Two identical plates, one at each end of a 316L box-section upright, hold a chromatography column by its flanges, which makes 200 a year. Measured from the column's axis, the upright is 60 mm wide and reaches from 119 to 149 mm back, and its open ends are to be closed; each flange has a pair of M8 threads 103 mm back and 30 mm to either side, tie rods 10 mm across and their screws in 11 mm recesses 90 mm back and 52 mm to either side, and the lower flange has a removable cover, 192 mm across, that stands 3 mm below it and comes off downward. The full column weighs up to 383 N, and one plate may have to bear it alone; salt buffer drips on both.

This is a flat part with no close fits, so I cut it by laser from 6.35 mm 316L plate and weld it over the upright's end.

The worst case is one plate holding the whole column. At the bolt holes the moment is 383 N × 103 mm = 39 N m on a net width of 66 mm: 89 MPa, about half of what 316L yields at.

The front edge is an arc of 97 mm radius about the column's axis. It clears the 192 mm cover by 1 mm, so the cover comes off with the bracket in place. The plate is 84 mm wide, which stops 4.5 mm short of the tie-rod screws' recesses and leaves them free for a key. Towards the back it narrows to 62 mm, 1 mm wider than the upright on each side, as a ledge for the weld.

The holes are 9 mm for M8 bolts, so they accept a little movement from welding. Corners are rounded to 3 mm.

CAD program (FreeCAD, mm):

```python
"""Bracket. Closes an end of the carrier and reaches under a flange; its origin is on the column's axis."""

import FreeCAD as App
import Part
from FreeCAD import Vector

CORNER_R = 3
DISC_T = 10
HUB_L = 30
SLEEVE_L = 85
SLEEVE_Y = 1
BUSH_RIM_T = 2
DISC_Y = SLEEVE_Y - SLEEVE_L - BUSH_RIM_T
COLUMN_Y = -275
BORE = 140
CARRIER_W = 60
CARRIER_D = 30
BRACKET_T = 6.35
BRACKET_W = 84
BOLT_X, BOLT_Y, BRACKET_R = 30, 103, 97
CARRIER_Y = DISC_Y - DISC_T - HUB_L - CARRIER_D / 2
BOLT_PLACES = [(-BOLT_X, BOLT_Y), (BOLT_X, BOLT_Y)]

middle = CARRIER_Y - COLUMN_Y
back, front = middle + CARRIER_D / 2, middle - CARRIER_D / 2
half = [(BRACKET_W / 2, BORE / 2), (BRACKET_W / 2, front), (CARRIER_W / 2 + 1, back)]
outline = half + [(-x, y) for x, y in reversed(half)]
points = [Vector(x, y, 0) for x, y in outline]
p = Part.Face(Part.makePolygon(points + points[:1])).extrude(Vector(0, 0, BRACKET_T))
p = p.cut(Part.makeCylinder(BRACKET_R, BRACKET_T))

corners = [e for e in p.Edges if abs(e.CenterOfMass.z - BRACKET_T / 2) < 0.001]
p = p.makeFillet(CORNER_R, corners)

for x, y in BOLT_PLACES:
    p = p.cut(Part.makeCylinder(9 / 2, BRACKET_T + 2, Vector(x, y, -1)))

result = p
Part.show(result)
```
